- Second support of a robot's elbow, opposite its reducer. It sits in the upper arm's cheek and reaches inward into the moving elbow. Datum: the cheek's outer seat and the elbow axis.
- Cheek: 59 mm bore, 6.5 mm thick, four M3 threads on a 67 mm circle.
- Bearing 45 x 58 x 7 mm in the elbow, 9 to 16 mm inward. Its outer ring floats, so this part must hold the inner ring.
- A cable harness about 11 mm thick passes through and twists as the elbow swings 280°.
- A stop block, 5 mm high, lies on the same seat; its near edge is 32 mm from the axis, midway between two of the screws.
- Radial load up to 1.7 kN.
- It must come out through the cheek with its bearing on.
- 1,500 a year.

The harness, not the load, sets the size. I bore the pivot 40 mm, which leaves 2.5 mm of wall under the 45 mm bearing. With 1.7 kN acting 6 mm from the cheek, that ring sees only about 3 MPa in bending and, as it is so short, more in shear: about 10 MPa, still little for C45.

It is turned from C45 and drilled. The bearing is pressed on a journal 0.01 mm over size, up to a 48 mm shoulder. That shoulder touches only the inner ring. The 59 mm spigot is larger than the bearing's 58 mm, so both come out through the cheek together.

A flange 74 mm across and 3 mm thick takes the four M3. On the stop block's side it is cut flat 31.5 mm from the axis, which leaves 0.5 mm to the block.

The outer mouth flares from 40 to 50 mm over 6 mm, so the twisting harness bends over a slope. Left sharp, the corners at its two ends, of 130° and 140°, would chafe the harness, so both are rounded to a 2 mm radius. The outer rounding opens the mouth to 52 mm at the face. The part is blackened.

The model, in build123d:

```python
"""Elbow pivot."""

from collections import namedtuple
from types import SimpleNamespace as Sizes
from build123d import *

X, Y, Z = Vector(1, 0, 0), Vector(0, 1, 0), Vector(0, 0, 1)
ON_FACE = (Align.CENTER, Align.CENTER, Align.MIN)
ARM_LENGTH = 305
PITCH = {2: 0.4, 2.5: 0.45, 3: 0.5, 4: 0.7, 5: 0.8, 6: 1, 8: 1.25, 10: 1.5}
TAP_DRILL = {2: 1.6, 2.5: 2.05, 3: 2.5, 4: 3.3, 5: 4.2, 6: 5, 8: 6.8, 10: 8.5}
CLEAR = {2: 2.4, 2.5: 2.9, 3: 3.4, 4: 4.5, 5: 5.5, 6: 6.6, 10: 11}
LEAD_IN, EDGE = 0.5, 0.3  # chamfer of a seat, and of a turned edge or a milled one that a hand meets
ARM = Sizes(wall=6, gap=51.5, cast=51.5, seat=58, seam=66, crown=4, rim=5.2, cheek=54.5, neck=53,
            barrel=(0, 0, 62), waist=(-26, 146, 45), head=(0, ARM_LENGTH, 56),  # circles of the side view: x, z, radius
            flare=68.8, swept=122, ramp=20, tip=40, slot=[(-90, 167), (-14, 219), (74, 84)],
            web=7, side=11, bridge=(-22, 66), tongue=-12, earth=Vector(-34, -58, 121),
            screws=[(29, 250), (-49, 250), (9, 193), (-55, 193)])
ELBOW = Sizes(front=164, wall=7, seam=-42, cheek=49, seat=137, pilot=15, web=7, side=11, bulkhead=9, screws=(23, 38),
              post=Vector(-6.5, -16, -0.5), post_d=6, guides=(186, 340), guide_d=8, tongue=Vector(35.5, 9, -10), earth=Vector(0, -31, -39))
O_RING = Sizes(cord=1.5, width=2, depth=1.15)  # face groove: 23% squeeze, 77% full
STOP_3 = Sizes(r=36.5, angle=15, master=Sizes(r=46, angle=240))
PIVOT_3 = Sizes(fork=ARM, link=ELBOW, flange=74, t=3, pcd=67, spigot=59, bore=40, mouth=50, bearing=(45, 58, 7), clock=-STOP_3.angle, flat=31.5, round=2)


def facing(spot, out):
    """The place at spot whose z points along out."""
    return Plane(Vector(spot), x_dir=Y if abs(out.X) > 0.9 else X, z_dir=out).location


def ring(centre, out, pcd, count, start=None):
    """A bolt circle; it straddles the axes unless a start angle is given."""
    start = 180 / count if start is None else start
    return [(facing(centre, out) * Rot(0, 0, start + 360 * k / count) * Pos(pcd / 2, 0, 0)).position for k in range(count)]


Cut = namedtuple("Cut", "name kind size depth spots out above open angle", defaults=(0, 0, 0))


def pivot_cuts(p):
    return [Cut("screws", "drill", CLEAR[3], p.t + 0.5, ring(Z * p.t, Z, p.pcd, 4), Z)]


def slab(spot, out, size, length, mode=Mode.ADD, draft=0):
    """A rounded rectangle (width, height, corner) that stands on the spot."""
    with BuildSketch(facing(spot, out)) as outline:
        RectangleRounded(*size)
    extrude(outline.sketch, length, dir=out, taper=draft, mode=mode)


def beyond(spot, out):
    """Takes away all that lies beyond a plane."""
    with Locations(facing(spot, out)):
        Box(1000, 1000, 500, align=ON_FACE, mode=Mode.SUBTRACT)


def cutter(cut):
    """What one cut takes away, down from z = 0."""
    deep = cut.above + cut.depth
    with BuildPart() as tool:
        if cut.kind == "groove":
            width, r, start, end = cut.size
            with BuildSketch():
                SlotArc(Edge.make_circle(r, start_angle=start, end_angle=end), width)
            extrude(amount=-deep)
        elif cut.kind == "gland":
            turn(stepped(-deep, [(cut.size + 2 * O_RING.width, 0)], [(cut.size, 0)], 0))
        elif isinstance(cut.size, tuple):
            slab(Z * 0, -Z, cut.size, deep)
        else:
            r = cut.size / 2
            wall = [(r + LEAD_IN, 0), (r, -LEAD_IN), (r, -deep)] if cut.kind == "bore" else [(r, 0), (r, -deep)]
            if cut.kind in ("tap", "ream"):
                core, run_out = pilot_hole(cut)
                wall += [(core / 2, -deep), (core / 2, -deep - run_out)]
            turn([(0, 0), *wall, (0, wall[-1][1])])
    return tool.part


def machine(cuts):
    tools = [facing(spot + cut.out * cut.above, cut.out) * Rot(0, 0, cut.angle) * tool
             for cut, tool in zip(cuts, map(cutter, cuts)) for spot in cut.spots]
    if tools:
        add(tools, mode=Mode.SUBTRACT)


def pilot_hole(cut):
    """The drill before a tap or reamer, and how much deeper it goes."""
    return (TAP_DRILL[cut.size], 2 * PITCH[cut.size]) if cut.kind == "tap" else (round(cut.size - 0.2, 1), 1)


def turn(profile, mode=Mode.ADD):
    """Revolves (radius, z) points about z."""
    with BuildSketch(Plane.XZ) as section:
        Polygon(*profile, align=None)
    revolve(section.sketch, Axis.Z, mode=mode)


def stepped(start, outside, inside, edge=EDGE):
    """The section of a turned piece from z = start: steps of (diameter, up to z), every outer corner chamfered."""
    def stairs(steps):
        starts = [start] + [z for _, z in steps]
        return [(d / 2, z) for (d, end), begin in zip(steps, starts) for z in (begin, end)]
    corners = [Vector(*p) for p in stairs(outside) + stairs(inside)[::-1]]
    profile = []
    for before, here, after in zip(corners[-1:] + corners, corners, corners[1:] + corners):
        a, b = here - before, after - here
        outer = edge and here.X > 0 and a.cross(b).Z > 0
        profile += [here - a.normalized() * edge, here + b.normalized() * edge] if outer else [here]
    return [(p.X, p.Y) for p in profile]


def pivot_profile(p):
    """The bearing is pressed onto the journal, up to the shoulder. The mouth is flared for the harness."""
    (journal, _, width), face = p.bearing, p.link.cheek - p.fork.seat
    profile = stepped(face - width, [(journal + 0.01, face), (journal + 3, p.fork.gap - p.fork.seat), (p.spigot - 0.02, 0), (p.flange, p.t)], [(p.bore, p.t)])
    return [*profile[:-4], (p.mouth / 2, p.t), (p.bore / 2, -p.t), *profile[-2:]]


with BuildPart() as pivot:
    turn(pivot_profile(PIVOT_3))
    for r, z in ((PIVOT_3.mouth / 2, PIVOT_3.t), (PIVOT_3.bore / 2, -PIVOT_3.t)):  # both ends of the flare, where the harness bends
        fillet(pivot.edges().filter_by(GeomType.CIRCLE).sort_by_distance((r, 0, z))[0], PIVOT_3.round)
    machine(pivot_cuts(PIVOT_3))
    beyond(Y * PIVOT_3.flat, Y)  # room for the stop dog

result = pivot.part
```
